A two-blade folding propeller needs a lower hub that bolts to the motor and holds both blade pivots.

- Motor seat: flat, 18 mm across, with a central 5 mm pilot 2.5 mm high and two M3 threads at y = ±6 mm. Beyond the seat the motor's top lies 1 mm lower.
- Pivots: bushes 6.03 mm in diameter at x = ±12, pressed in from below, each with a 90° head 7.2 mm across that must not stand out underneath.
- The blades' washers run on the top face, so nothing may stand above it there.
- Each blade pulls outward with 1.2 kN at 16,450 rpm. An upper link carries half.
- Drive torque: up to 0.75 N m.
- Yearly need: 8,000.

The part is a flat link, so it is blanked from 4 mm 6061-T6. The holes are drilled afterwards, and those that set fit and balance, for the pilot and the bushes, are then reamed: a drill alone can cut too wide for a press fit of 0.03 mm.

A 21 mm hub covers the motor's seat, and 14 mm eyes surround the pivots. Across the middle, after the pilot hole and both countersunk screw holes, about 31 mm² remains. Half a blade's pull gives 600 / 31 = 19 MPa, and the net section at each eye is about the same.

The bush holes are 6.00 mm for a press fit on 6.03, countersunk to 7.8 mm below so that the heads sink in and take the upward pull. Two countersunk M3 screws hold the yoke to the motor with their heads flush in the top face. At 12 mm spacing, 0.75 N m puts about 62 N on each. Fillets of 3 mm blend the hub into the eyes.

The part in CadQuery (millimetres):

```python
"""Hub yoke."""

import cadquery as cq

M3_CLEAR = 3.4
M3_HEAD = 6.72
PILOT_D = 5
SEAT_SCREW_Y = 6
PIVOT_X = 12
YOKE_T, YOKE_EYE_D, YOKE_HUB_D = 4, 14, 21
BUSH_SEAT = 6
BUSH_SINK = 7.8


def pair(x, y):
    return [(x, y), (-x, y)]


yoke = (
    cq.Workplane("XY")
    .slot2D(2 * PIVOT_X + YOKE_EYE_D, YOKE_EYE_D)
    .extrude(YOKE_T)
    .union(cq.Workplane("XY").circle(YOKE_HUB_D / 2).extrude(YOKE_T))
    .edges("|Z")
    .filter(lambda e: abs(e.Center().x) < YOKE_HUB_D / 2)
    .fillet(3)
)

yoke = (
    yoke.faces(">Z")
    .workplane(origin=(0, 0, 0))
    .hole(PILOT_D)
    .faces("<Z")
    .workplane(origin=(0, 0, 0))
    .pushPoints(pair(PIVOT_X, 0))
    .cskHole(BUSH_SEAT, BUSH_SINK, 90)
    .faces(">Z")
    .workplane(origin=(0, 0, 0))
    .pushPoints([(0, SEAT_SCREW_Y), (0, -SEAT_SCREW_Y)])
    .cskHole(M3_CLEAR, M3_HEAD, 90)
)

result = yoke
```
